- Locates a robot's battery on the steel base plate and guides it when it is changed.
- Datum: centre of the plate's top face; y points to the rear.
- Battery: 125 wide, 300 long, 110 high, 7.2 kg, standing from y=-130 to y=170. It is pulled out rearward by hand, through a hatch whose inner face lies at y=235.
- A 25 mm strap goes round the battery lengthwise. The plate has 28 × 4 slots for it at y=-136 and y=176.
- Free room: x ±70, and forward to y=-134.
- Loads: the battery's weight, braking at 1.25 m/s², and knocks in transport, which the strap shares.
- Floor water may splash in.
- 40 a year.

The tray only has to keep a strapped block in place, since braking pushes with 7.2 kg × 1.25 m/s² = 9 N. Sheet of 1.5 mm is enough. It is S235 because the plate is steel: the two can be spot welded and then coated together.

Two side walls and a front wall, 16 high, are folded up. The inside is 128 wide, which gives the battery 1.5 mm on each side, and the front wall stands 1.5 mm ahead of it. The front wall is narrower than the tray and the side walls start behind it, so the corners stay open and the folds don't collide.

There is no rear wall, as the battery leaves that way. The floor runs on to y = 216, 46 mm past the battery, and carries it as it slides toward the hatch. The rear strap slot is repeated in this floor. The front one lies clear of the tray.

CAD program (build123d, mm):

```python
"""Battery tray."""

from build123d import *

BATTERY, BATTERY_Y, STRAP, TRAY_T, TRAY_END = (125, 300, 110), 20, (25, 1.2), 1.5, 216  # it slides out along its tray, through the hatch
BATTERY_FRONT, BATTERY_REAR = BATTERY_Y - BATTERY[1] / 2, BATTERY_Y + BATTERY[1] / 2
STRAP_SLOTS = [(0, BATTERY_FRONT - 6), (0, BATTERY_REAR + 6)]
ADD = Mode.ADD
CUT = Mode.SUBTRACT
CENTRE = [(0, 0)]


def across(axis, at=0):
    """The sketch plane square to an axis; its coordinates are the other two, in the order x, y, z."""
    return {"x": Plane.YZ.offset(at), "y": Plane.XZ.offset(-at), "z": Plane.XY.offset(at)}[axis]


def push(sketch, axis, length, mode=ADD):
    extrude(sketch, length, dir=[int(axis == k) for k in "xyz"], mode=mode)


def slab(axis, w, h, r, a, b, points=CENTRE, mode=ADD):
    with BuildSketch(across(axis, a)) as s, Locations(*points):
        RectangleRounded(w, h, r) if r else Rectangle(w, h)
    push(s.sketch, axis, b - a, mode)


def folded(axis, points, t, r, a, b):
    """Sheet of thickness t folded along a middle line, with the inside radius r."""
    with BuildSketch(across(axis, a)) as s:
        with BuildLine():
            FilletPolyline(*points, radius=r + t / 2)
        trace(line_width=t)
    push(s.sketch, axis, b - a)


t = TRAY_T
x, y = BATTERY[0] / 2 + 1.5 * t, BATTERY_FRONT - 1.5 * t
with BuildPart() as p:
    folded("y", [(-x, 16), (-x, t / 2), (x, t / 2), (x, 16)], t, t, BATTERY_FRONT + 2, TRAY_END)
    folded("x", [(y, 16), (y, t / 2), (TRAY_END, t / 2)], t, t, 2 - BATTERY[0] / 2, BATTERY[0] / 2 - 2)
    slab("z", STRAP[0] + 3, 4, 1.5, 0, t, STRAP_SLOTS[1:], CUT)

result = p.part
```
